All the torque of a robot's shoulder drive goes through this flange, from the gear to the upper arm. Datum: z = 0 on the bearing's inner ring, +z to the arm.

- Bearing: 92 mm bore, centres the flange; sixteen M4 threads on 101 mm, first at 0°.
- Gear cup: its 58 mm boss meets the flange at z = −2 and must be centred. Twelve M5 on 46 mm, first at 15°, reach 9 mm in.
- Arm: 112 mm pilot bore, 3 mm deep; sixteen M5 on 101 mm, first at 11.25°, reach 7.5 mm in. A 3 mm pin stands 3 mm out, 40 mm from the centre at 0°.
- A steel cable tube is pressed through the centre: seat 26.56 mm, head 28.5 × 1.5 mm, flush.
- Torque 137 N m, peaks of 217.
- 200 a year.

Short threads under high-strength screws decide the alloy: the arm's M5 screws hold in only 7.5 mm, so I turn the flange from 7075.

The disc is 8 mm thick, just more than those screws reach, so none touches the bearing. Bearing and arm screws share the 101 mm circle and alternate. The M4 heads sink 4.2 mm, and 3.6 mm of metal stays between each head's pocket and the next thread.

A hub enters the bearing by 4 mm. Its end has a recess, 2 mm deep and 58 mm across, that centres the cup. Hub and recess are turned together, so the gear runs true to the bearing. The middle is 10 mm thick for the cup's screws. At 8 kN each they carry 12 × 8,000 × 0.15 × 0.023 = 331 N m by friction, above the 217 N m peak.

The tube's hole is 26.5 mm, which gives 0.06 mm of press, with a pocket for its head.

The model, in CadQuery:

```python
"""Heavy output flange. z = 0 is the drive's mounting face here; the brief's datum, the bearing's inner ring, lies at z = 34."""

import cadquery as cq

EASY = 0.1
LEAD_IN = 0.5
EDGE = 0.3
REGISTER = 0.01  # H6/h6: each seat that centres a part of a reducer, or a bearing that carries one
CLEAR = {2: 2.4, 2.5: 2.9, 3: 3.4, 4: 4.5, 5: 5.5, 8: 9}
HEAD = {2: 3.8, 2.5: 4.5, 3: 5.5, 4: 7, 5: 8.5}
HUB_DEPTH = 2
TUBE_HEAD = 1.5
CUP_PILOT = 2
DOWEL_SEAT = 2.98
DOWEL_LENGTH = 8
DOWEL_OUT = 3

# Bearings are (bore, outside, width), bolt circles (diameter, count, first angle), screws (thread, length).
flange = 16
roller = (92, 134, 18)
output, output_thick = 112, 8
ring, ring_screw = (101, 16, 0), (4, 10)
link, link_screw = (101, 16, 11.25), (5, 16)
dowel = 40
boss = 58
cup_bolts, cup_screw = (46, 12, 15), (5, 14)
tube = 25

inner_top = flange + roller[2]
face = inner_top + output_thick
cup_top = inner_top - HUB_DEPTH


def output_flange_section():
    """Its hub centres in the roller bearing, and the recess in the hub centres the flexspline by its boss."""
    bore, rim = (tube + 1.5) / 2, (output - EASY) / 2
    hub, recess = (roller[0] - REGISTER) / 2, (boss + REGISTER) / 2
    under, head = cup_top - CUP_PILOT, face - TUBE_HEAD
    return [
        (bore + 1.1, face),
        (rim - LEAD_IN, face), (rim, face - LEAD_IN),
        (rim, inner_top + EDGE), (rim - EDGE, inner_top),
        (hub, inner_top),
        (hub, under + LEAD_IN), (hub - LEAD_IN, under),
        (recess + EDGE, under), (recess, under + EDGE),
        (recess, cup_top),
        (bore + EDGE, cup_top), (bore, cup_top + EDGE),
        (bore, head - LEAD_IN), (bore + LEAD_IN, head),
        (bore + 1.1, head),
    ]


def polar(on, diameter, count, first=0):
    """The centres of a bolt circle."""
    return on.polarArray(diameter / 2, first, 360, count)


size = ring_screw[0]
body = cq.Workplane("XZ").polyline(output_flange_section()).close().revolve(360, (0, 0, 0), (0, 1, 0))
body = polar(body.faces(">Z").workplane(origin=(0, 0, face)), *ring).cboreHole(CLEAR[size], HEAD[size] + 0.5, size + 0.2)
body = polar(body.faces(">Z").workplane(origin=(0, 0, face)), *link).hole(link_screw[0])
body = polar(body.faces(">Z").workplane(origin=(0, 0, face)), *cup_bolts).hole(cup_screw[0])
body = (
    body.faces(">Z").workplane(origin=(0, 0, face))
    .pushPoints([(dowel, 0)])
    .hole(DOWEL_SEAT, DOWEL_LENGTH - DOWEL_OUT)
)

result = body
```
